- Job: a dark window that fills a slot in a robot vacuum's top panel and frames two status lights.
- Datum: the centre of the slot, on the panel's outer face; depths run down.
- Panel: 2.5 thick, with a round-ended slot of 50.4 × 18.4.
- A flat deck lies at 4.2 under the panel. It carries the window.
- Two light guides stand at 16.5 either side of the centre, along the slot. Each head is 6.0 across and ends at 0.3. Below the head is a collar of 8.0, from 2.8 to 4.2, which the window must hold down.
- Panel and deck close on the window from both sides; no other fixing is planned.
- Load: a thumb pressing anywhere on it.
- Yearly need: 200,000. It lives indoors and is wiped with a damp cloth.

Panel and deck already make a clamp, so the window needs only a flange to be caught by. It is 54 × 22, which overlaps the slot by 1.8 all round. At 1.6 thick it has 0.1 of play in the 1.7 gap.

The visible part is 50 × 18, with 0.2 clearance to the slot. It ends 0.3 below the panel and has a 0.4 chamfer, so no edge stands proud to catch a cloth. The light guides end at the same level.

A recess of 46 × 14 from below leaves a plate 2.5 thick. Its ceiling at 2.8 sits on the guides' collars and holds them down, while their heads pass through holes of 6.1. The rim left round the recess stands on the deck, so a thumb's load goes straight down.

I mould it in tinted polycarbonate for toughness. It draws straight up and down without slides, and the gate is on the hidden flange.

The model, in CadQuery:

```python
"""Status window, drawn where it stands in the robot: the brief's datum is at (0, 129, 80.5), and z runs up."""

import cadquery as cq

WINDOW, WINDOW_L, WINDOW_W = (0, 129), 50, 18
LIGHTS, LIGHT_D = [(-16.5, WINDOW[1]), (16.5, WINDOW[1])], 6
TOP = 80.5
SKIN = 2.5
DECK_TOP = 76.3
UNDER = TOP - SKIN


def plate(length, width, z0, z1):
    return (
        cq.Workplane("XY", origin=(*WINDOW, z0))
        .slot2D(length, width)
        .extrude(z1 - z0)
    )


def holes(d, places, z0, z1):
    return (
        cq.Workplane("XY", origin=(0, 0, z0))
        .pushPoints(places)
        .circle(d / 2)
        .extrude(z1 - z0)
    )


window = (
    plate(WINDOW_L + 4, WINDOW_W + 4, DECK_TOP, UNDER - 0.1)
    .union(plate(WINDOW_L, WINDOW_W, UNDER - 0.1, TOP - 0.3))
    .faces(">Z")
    .edges()
    .chamfer(0.4)
    .cut(plate(WINDOW_L - 4, WINDOW_W - 4, DECK_TOP, UNDER - 0.3))
    .cut(holes(LIGHT_D + 0.1, LIGHTS, DECK_TOP, TOP))
)

result = window
```
